Each jaw of a small air gripper swings 18 degrees on a removable pin that spans two aluminium cheeks, 10.5 mm apart and each 3.75 mm thick. Taking the inner face of the front cheek as zero, the pin passes a 7 mm bored seat through that cheek, carries a greased 5 mm jaw bore 10.4 mm long, and ends in an M3 thread in the rear cheek, from 10.5 mm to the mounting face at 14.25 mm, which it must not pass. It goes in from the front with a hexagon key, must not draw the cheeks together, and sees up to 204 N across its axis; 1,000 are needed a year.

An ordinary screw would pull the cheeks onto the jaw, so this is a shoulder screw. Its journal tightens against the rear cheek, while the 6.99 mm head only fits its seat in the front one and does not clamp it.

It is turned from 16MnCr5. The journal is case hardened for the swinging jaw, and the stud stays soft and tough. Journal and head are ground in one holding, so they share one axis. The journal is 4.97 mm across, and 204 N over 10.5 mm bends it to 204 × 10.5 / 8 / 12 = 22 MPa.

The stud is 3.6 mm long and stops 0.15 mm short of the mounting face. Its 2.3 mm undercut takes half the load, 102 / 4.15 = 25 MPa in shear. Only 2.7 mm of thread is left, so the tightening torque must stay low. The head stands 1.2 mm proud and has a 3 mm socket.

The part in build123d (millimetres):

```python
"""Pivot pin. A shoulder screw: tight on the rear cheek, fitted in the front one, so it cannot draw them together. z = 0 is the underside of its head, level with the front cheek's inner face; the journal and stud run from there towards -z."""

import math
from build123d import *

M3 = (3, 0.5)
RELIEF_D, RELIEF_W = 2.3, 0.9  # undercut behind an M3 stud
DRILL_POINT = 140
LEAD = 0.3  # lead-in chamfer
BREAK = 0.2  # small edge break
RUNNING_PLAY = 0.03  # comes off the shaft
BODY_T = 18
SLOT_W = 10.5
PIVOT_HEAD_D, PIVOT_HEAD_R, PIVOT_PROUD = 7, 0.5, 1.2
PIVOT_KEY, PIVOT_KEY_DEPTH = 3, 1.7
PIVOT_D, PIVOT_SEAT_PLAY = 5, 0.01  # the journal; the ground head fits an H7 seat right through the front cheek
PIVOT_STUD_L = 3.6  # M3 in the rear cheek; it ends below the mounting face
GRIND_RELIEF_W, GRIND_RELIEF_DEPTH = 0.8, 0.15  # at a ground shoulder
SOCKET_PILOT, SOCKET_CHIP_ROOM = 0.1, 0.3  # a broach's pilot hole: over the flats, past the floor


def tan(degrees):
    return math.tan(math.radians(degrees))


CHEEK_T = (BODY_T - SLOT_W) / 2
PIVOT_HEAD_H = CHEEK_T + PIVOT_PROUD
TOP_DOWN = (Align.CENTER, Align.CENTER, Align.MAX)


def drill_point(diameter, depth):
    """The cone at the bottom of a drilled hole, at the current locations."""
    with Locations((0, 0, -depth)):
        Cone(0, diameter / 2, diameter / 2 / tan(DRILL_POINT / 2), align=TOP_DOWN, mode=Mode.SUBTRACT)


def chamfered_hole(diameter, depth, edge=LEAD):
    """A hole with a lead-in at the current locations."""
    CounterSinkHole(diameter / 2, diameter / 2 + edge, depth, counter_sink_angle=90)


def socket_pilot(key, depth):
    """The hole that a hexagon socket is broached in, at the current locations."""
    chamfered_hole(key + SOCKET_PILOT, depth + SOCKET_CHIP_ROOM, BREAK)
    drill_point(key + SOCKET_PILOT, depth + SOCKET_CHIP_ROOM)


def hexagon(across_flats, z):
    with BuildSketch(Plane.XY.offset(z)) as socket:
        RegularPolygon(across_flats / 2, 6, major_radius=False)
    return socket.sketch


def half_section(*points):
    """The half section of a turned piece, through (radius, z) points."""
    with BuildSketch(Plane.XZ) as section:
        with BuildLine():
            Polyline(*points, close=True)
        make_face()
    return section.sketch


def rims(part, radius):
    """The round edges of that radius, lowest first."""
    return part.edges().filter_by(GeomType.CIRCLE).filter_by(lambda edge: math.isclose(edge.radius, radius)).sort_by(Axis.Z)


head, journal, neck = (PIVOT_HEAD_D - PIVOT_SEAT_PLAY) / 2, (PIVOT_D - RUNNING_PLAY) / 2, PIVOT_D / 2 - GRIND_RELIEF_DEPTH
tip = -SLOT_W - PIVOT_STUD_L
with BuildPart() as pin:
    revolve(half_section(
        (0, PIVOT_HEAD_H), (head, PIVOT_HEAD_H), (head, 0), (neck, 0), (neck, -GRIND_RELIEF_W), (journal, -GRIND_RELIEF_W),
        (journal, -SLOT_W), (RELIEF_D / 2, -SLOT_W), (RELIEF_D / 2, -SLOT_W - RELIEF_W), (M3[0] / 2, -SLOT_W - RELIEF_W),
        (M3[0] / 2, tip), (0, tip)))
    fillet(rims(pin, head)[-1], PIVOT_HEAD_R)
    chamfer([rims(pin, head)[0], rims(pin, journal)[0], rims(pin, M3[0] / 2)[0]], LEAD)
    with Locations((0, 0, PIVOT_HEAD_H)):
        socket_pilot(PIVOT_KEY, PIVOT_KEY_DEPTH)
    extrude(hexagon(PIVOT_KEY, PIVOT_HEAD_H), -PIVOT_KEY_DEPTH, mode=Mode.SUBTRACT)

result = pin.part
```
